- Joins a robot's forearm tube to the reducer that rolls it and to the bearing that carries it.
- Datum: the reducer carrier's face; distances run forward.
- Carrier: 80 mm bore; nine M12 threads on a 136 mm circle, in three groups; an 8 mm locating pin on the same circle.
- Bearing: inner ring 160 bore and 227 outside, from 4 to 39 mm; sixteen M10 screws come through it on a 184 mm circle. Its outer ring stays still; screw heads on it come in to 256 mm diameter.
- The bearing must centre the carrier without play.
- Tube: face at 82 mm, 6 mm spigot for a 160 mm bore, sixteen M10 on a 208 mm circle, 8 mm pin at radius 104.
- A cable sleeve, 60 mm outside with a 96 mm flange, passes through and must be grease-tight; four M5 on an 80 mm circle hold it.
- Mastering gauge: its two 6 mm pins find the zero of the roll, one in the top of the still housing and one in the top of this part's rim.
- Loads: 3.7 kN m torque, 4 kN m tilt.
- 300 a year.

Four bolted joints and two press fits share one axis, so roundness matters most. I cast a ductile iron blank in sand and turn it all over.

The bearing has to centre the carrier, so both fits are 0.02 mm tight: 80.02 mm in the carrier and 160.02 mm in the ring. Behind the ring a 210 mm shoulder bears on the inner ring only. The body then widens to 240 mm, 4 mm clear of the still ring's face and 8 mm inside its screw heads.

A 52 mm web takes the nine M12. At about 65 kN each and 0.15 friction they grip 9 × 65 × 0.15 × 0.068 = 6 kN m, against 3.7.

Bearing screws and tube screws enter from opposite sides, and their threaded holes overlap in depth. In line these would leave only 2 mm of iron between them. Turned by 11.25° they leave 12.6 mm.

A recess round the 60 mm bore holds an O-ring under the sleeve's flange.

The model, in CadQuery:

```python
"""J4 hub."""

import math
import cadquery as cq

TIGHT = 0.02
DOWEL, GAUGE = (8, 20), (6, 8)  # dowels, and the holes for the mastering gauge
PITCH = {5: 0.8, 10: 1.5}
CLEAR = {12: 13.5}


def polar(r, angle):
    return r * math.cos(math.radians(angle)), r * math.sin(math.radians(angle))


def ring(pcd, count, start=None):
    return [polar(pcd / 2, (180 / count if start is None else start) + 360 * k / count) for k in range(count)]


def clusters(pcd, count, step):
    """Three groups of screws, one for each pillar of a reducer's carrier."""
    return [polar(pcd / 2, 120 * g + (k - (count - 1) / 2) * step) for g in range(3) for k in range(count)]


def up(z):
    return cq.Plane(origin=(0, 0, z), xDir=(1, 0, 0), normal=(0, 0, 1))


def down(z):
    return cq.Plane(origin=(0, 0, z), xDir=(1, 0, 0), normal=(0, 0, -1))


def drilled(plane, points, profile):
    """Cutters at points of a plane, from the (radius, z) corners of one hole."""
    hole = cq.Workplane("XZ").polyline(profile).close().revolve(360, (0, 0), (0, 1)).val()
    return cq.Workplane(plane).pushPoints(points).eachpoint(lambda loc: hole.moved(loc), useLocalCoordinates=True)


def plain(plane, points, d, depth):
    return drilled(plane, points, [(0, 0), (d / 2, 0), (d / 2, -depth), (0, -depth - 0.3 * d)])


def threaded(plane, points, size, engaged):
    thread = math.ceil(engaged + 2 * PITCH[size])
    depth = math.ceil(thread + 2 * PITCH[size])
    d = round(size - PITCH[size], 2)
    return drilled(plane, points, [(0, 0), (size / 2, 0), (size / 2, -thread), (d / 2, -thread),
                                   (d / 2, -depth), (0, -depth - 0.3 * d)])


CORD = 2  # O-rings; their grooves squeeze them by a fifth
GLAND_DEPTH = 0.8 * CORD
RV_FRONT, RV_HOLLOW = 51, 80
CARRIER_PCD = 136
CARRIER_DOWEL_ANGLE = 39
J4_BEARING = (160, 295, 35)
RING_HOUSING_L = 55
HUB_L, HUB_WEB, HUB_BORE, J4_HUB_D = 82, 52, 160, 240
HUB_SHOULDER = RING_HOUSING_L + J4_BEARING[2] - RV_FRONT
SHOULDER_D = 210
J4_SLEEVE_D = 60
TUBE_FLANGE = 18
LEAD = 1

# Radii of the turned steps
spigot = (RV_HOLLOW + TIGHT) / 2
journal = (J4_BEARING[0] + TIGHT) / 2
shoulder = SHOULDER_D / 2
rim = J4_HUB_D / 2
sleeve = J4_SLEEVE_D / 2
gland = sleeve + 2 * CORD
bore = HUB_BORE / 2
gland_z = HUB_WEB - GLAND_DEPTH

outside = [
    (spigot - LEAD, -4), (spigot, -4 + LEAD), (spigot, 0),
    (journal - LEAD, 0), (journal, LEAD), (journal, HUB_SHOULDER),
    (shoulder - LEAD, HUB_SHOULDER), (shoulder, HUB_SHOULDER + LEAD), (shoulder, HUB_SHOULDER + 4),
    (rim - LEAD, HUB_SHOULDER + 4), (rim, HUB_SHOULDER + 4 + LEAD),
    (rim, HUB_L - LEAD), (rim - LEAD, HUB_L),
]
inside = [
    (sleeve + LEAD, -4), (sleeve, -4 + LEAD),
    (sleeve, gland_z - LEAD), (sleeve + LEAD, gland_z), (gland, gland_z),
    (gland, HUB_WEB - LEAD), (gland + LEAD, HUB_WEB), (bore, HUB_WEB),
    (bore, HUB_L - LEAD), (bore + LEAD, HUB_L),
]

hub = cq.Workplane("XZ").polyline(outside + inside[::-1]).close().revolve(360, (0, 0), (0, 1))

# Carrier screws, through the web
hub = hub.cut(plain(up(HUB_WEB), clusters(CARRIER_PCD, 3, 20), CLEAR[12], HUB_WEB + 1))

# Threads for the sleeve, the tube and the bearing
hub = hub.cut(threaded(up(HUB_WEB), ring(80, 4), 5, 16 - 8))
hub = hub.cut(threaded(up(HUB_L), ring(208, 16), 10, 40 - TUBE_FLANGE))
hub = hub.cut(threaded(down(HUB_SHOULDER), ring(184, 16, 0), 10, 40 - (J4_BEARING[2] - 11)))

# Dowels to the tube and to the carrier; the carrier's lets the link go on one way only
hub = hub.cut(plain(up(HUB_L), [(104, 0)], DOWEL[0], DOWEL[1] / 2 + 2))
hub = hub.cut(plain(down(0), [polar(CARRIER_PCD / 2, CARRIER_DOWEL_ANGLE)], DOWEL[0], DOWEL[1] / 2 + 2))

# One of a pair across a joint: the two pins of a mastering gauge drop in only where that axis stands at its zero
gauge_plane = cq.Plane(origin=(0, J4_HUB_D / 2, HUB_L - 18), xDir=(1, 0, 0), normal=(0, 1, 0))
hub = hub.cut(plain(gauge_plane, [(0, 0)], *GAUGE))

result = hub
```
